A flat heater is clamped to an oven wall by studs, each pressing with 350 N. In the middle of the heater, ribbon 0.15 mm thick lies on both faces of a card. Under the studs at the two ends there is no ribbon, so the stack is thinner there and the clamping bars would bow. We need something to make up the height: 16 per oven, 4,800 a year.

Datum: middle of the card's rear edge. The card is 220 mm wide and 276 mm long. End studs stand 55 mm either side of the middle, at 9 and 267 mm from the rear edge, with 6.5 mm weld flanges. The ribbon covers the length from 19.5 to 258.5 mm and is live; it must not be overlapped.

The heater is set on with a 12 mm sideways shift, so each stud enters from the same side, 12 mm from its final place. The wall also grows a little under the heater. Temperature: up to 370 °C.

The gap to fill is exactly one ribbon on each face, so the packer is a strip of mica 0.15 mm thick. Two of them, above and below the card, restore the 0.3 mm that is missing under the end studs. Mica insulates, keeps its thickness under load and stands 370 °C. The strips are laser cut flat.

One strip runs the card's full width of 220 mm and serves both studs of an end. Two short pieces would double the count and could turn out of place.

The narrower end decides the width. From the ribbon to the card's front edge there are 17.5 mm; a 14 mm strip centred on the studs stays 1.5 mm from the ribbon and 2 mm inside the edge.

Each stud has a slot 8 mm wide and 20 mm long. The length allows the 12 mm shift, and the width leaves 0.75 mm a side round the flange for growth. That leaves 3 mm of mica on both sides of a slot.

The model, in CadQuery:

```python
"""Mica packer. Origin: the middle of its underside, midway between its two studs, 9 or 267 mm from the card's rear edge."""

import cadquery as cq

HEATER_REACH = 110
RIBBON_T = 0.15
BRACE_U = 55
PACKER_W = 14  # mica as thick as the ribbon, which evens the stack out under the end studs
STUD_L = 12
HEATER_SLOT = 8  # it clears the studs' flanges while the wall grows under the heater


def stud_slots(studs):
    """They let the heater shift 12 mm sideways over the studs as it is set on."""
    return (
        cq.Workplane("XY")
        .pushPoints([(u - STUD_L / 2, v) for u, v in studs])
        .slot2D(STUD_L + HEATER_SLOT, HEATER_SLOT)
    )


packer = (
    cq.Workplane("XY")
    .box(2 * HEATER_REACH, PACKER_W, RIBBON_T, centered=(True, True, False))
    .cut(stud_slots([(-BRACE_U, 0), (BRACE_U, 0)]).extrude(RIBBON_T))
)

result = packer
```
